- Function: takes the drive from a small motor to the axle gear of a solar toy car.
- Datum: the motor's front face.
- Shaft: plain, 2 mm in diameter, ending 9.4 mm out. A boss round it stands 1.6 mm high.
- Mating gear: 38 teeth, module 0.75, 20°, profile shift 0.4, 3 mm wide. Its middle is 8.3 mm out and wanders 1.1 mm each way. Centres 20.15 mm, up to 0.3 mm off.
- Reduction: about 2.7 to 1.
- Duty: up to 1.1 mN m and 3,100 rpm, dry and uncovered.
- Fitting: a child pushes it on by hand with at most 60 N, and can't measure its position.
- Volume: 5,000 a year, which may carry one small tool.

Fourteen teeth against 38 give 2.71 to 1. With so few teeth and no profile shift, the gear's tips would dig into the pinion's roots; a shift of 0.4 prevents that. Acetal runs dry, and the volume carries a mould.

The gear sweeps 3 + 2.2 = 5.2 mm, so the pinion is 7 mm wide and keeps 0.9 mm spare at each end. A ring-shaped dish, 4.5 mm deep, cores out the body. It leaves a hub, and a rim about 1 mm thick under the teeth, on a 2.5 mm web.

The bore is 4.6 mm deep and ends on a shoulder, which sets the position without measuring; a 1.2 mm vent runs on through. At 2.15 mm the bore slides, and three ribs 2 mm long grip on a 1.92 mm circle. They yield, so the push stays near 130 MPa × 1.5 mm² × 0.2 = 39 N. At the shaft's 1 mm radius that holds about 39 mN m, far above the motor's torque.

CAD program (build123d, mm):

```python
"""Pinion. Its end next to the motor lies on z = 0, 4.8 mm out from the motor's front face, and z points away from the motor.

MESH_Y, PINION_Y and MOTOR_Y (the motor's front face) are measured from the car's centre line.
"""

from math import acos, cos, degrees, pi, radians, sin, tan
from build123d import *

LEAD_IN, ROOT_FILLET, DRAFT = 0.3, 0.3, 1
BORE_D, RIBS, RIB_ARC, RIB_RAMP = 2.15, 3, 15, 0.5  # each rib is 0.25 wide
RIB_GRIP = 0.08  # the ribs' crests stand on a circle this much smaller than the shaft
GEAR_RIB_L = 2


def along(start, angle, distance):
    """The point at that distance and angle from start."""
    return start[0] + distance * cos(radians(angle)), start[1] + distance * sin(radians(angle))


MODULE, PRESSURE_ANGLE, SHIFT = 0.75, 20, 0.4  # the same as the axle gear's
PINION_TEETH = 14
DEDENDUM = 1.45
TOOTH_THINNING = 0.1
MESH_Y = 13
PINION_W, PINION_HUB_D, PINION_DISH_D, PINION_WEB = 7, 4.4, 6.8, 2.5  # stays in mesh over the side play
PINION_Y = MESH_Y - PINION_W / 2
MOTOR_SHAFT_D = 2
MOTOR_SHAFT_L = 9.4
MOTOR_Y = 4.7
PINION_BORE_L, PINION_VENT = MOTOR_Y + MOTOR_SHAFT_L - PINION_Y, 1.2  # the shaft's end stops on a shoulder
UP = (Align.CENTER, Align.CENTER, Align.MIN)


def gear_outline(teeth):
    """Involute teeth, with one of them on +x."""
    pressure, pitch = radians(PRESSURE_ANGLE), MODULE * teeth / 2
    base, tip, root = pitch * cos(pressure), pitch + MODULE * (1 + SHIFT), pitch - MODULE * (DEDENDUM - SHIFT)
    thickness = MODULE * (pi / 2 + 2 * SHIFT * tan(pressure)) - TOOTH_THINNING
    foot = max(base, root + 0.4 * MODULE)  # where the flank meets the rounded root

    def flank(r, middle, side):
        roll = acos(base / r)
        half = thickness / (2 * pitch) + tan(pressure) - pressure - tan(roll) + roll
        return along((0, 0), middle + side * degrees(half), r)

    with BuildSketch() as outline:
        with BuildLine():
            for k in range(teeth):
                middle, following = k * 360 / teeth, (k + 1) * 360 / teeth
                for side in (-1, 1):
                    Spline(*[flank(foot + (tip - foot) * i / 4, middle, side) for i in range(5)])
                RadiusArc(flank(tip, middle, -1), flank(tip, middle, 1), -tip)
                ThreePointArc(flank(foot, middle, 1), along((0, 0), (middle + following) / 2, root), flank(foot, following, -1))
        make_face()
    return outline.sketch


def ribbed_bore(shaft_d, depth, ribs_at, rib_l):
    """A sliding bore with its lead-in at z = 0, and crush ribs that rise by a ramp to begin at ribs_at."""
    wall, crest, end = BORE_D / 2, (shaft_d - RIB_GRIP) / 2, ribs_at + rib_l
    with BuildPart() as bore:
        Cylinder(wall, depth, align=UP)
        Cone(wall + LEAD_IN, wall, LEAD_IN, align=UP)
        with BuildSketch(*[Plane.XZ.rotated((0, 0, k * 360 / RIBS)) for k in range(RIBS)]):
            Polygon((wall, ribs_at - RIB_RAMP), (wall, end), (crest, end), (crest, ribs_at), align=None)
        revolve(axis=Axis.Z, revolution_arc=RIB_ARC, mode=Mode.SUBTRACT)
    return bore.part


with BuildPart() as pinion:
    extrude(gear_outline(PINION_TEETH), PINION_W)
    with BuildSketch(Plane.XZ) as dish:
        with Locations(((PINION_DISH_D + PINION_HUB_D) / 4, PINION_W)):
            Trapezoid((PINION_DISH_D - PINION_HUB_D) / 2, PINION_W - PINION_WEB, 90 - DRAFT, rotation=180,
                      align=(Align.CENTER, Align.MIN))
        fillet(dish.vertices().group_by(Axis.Y)[0], ROOT_FILLET)
    revolve(axis=Axis.Z, mode=Mode.SUBTRACT)
    add(ribbed_bore(MOTOR_SHAFT_D, PINION_BORE_L, PINION_BORE_L - GEAR_RIB_L, GEAR_RIB_L), mode=Mode.SUBTRACT)
    Hole(PINION_VENT / 2)

result = pinion.part
```
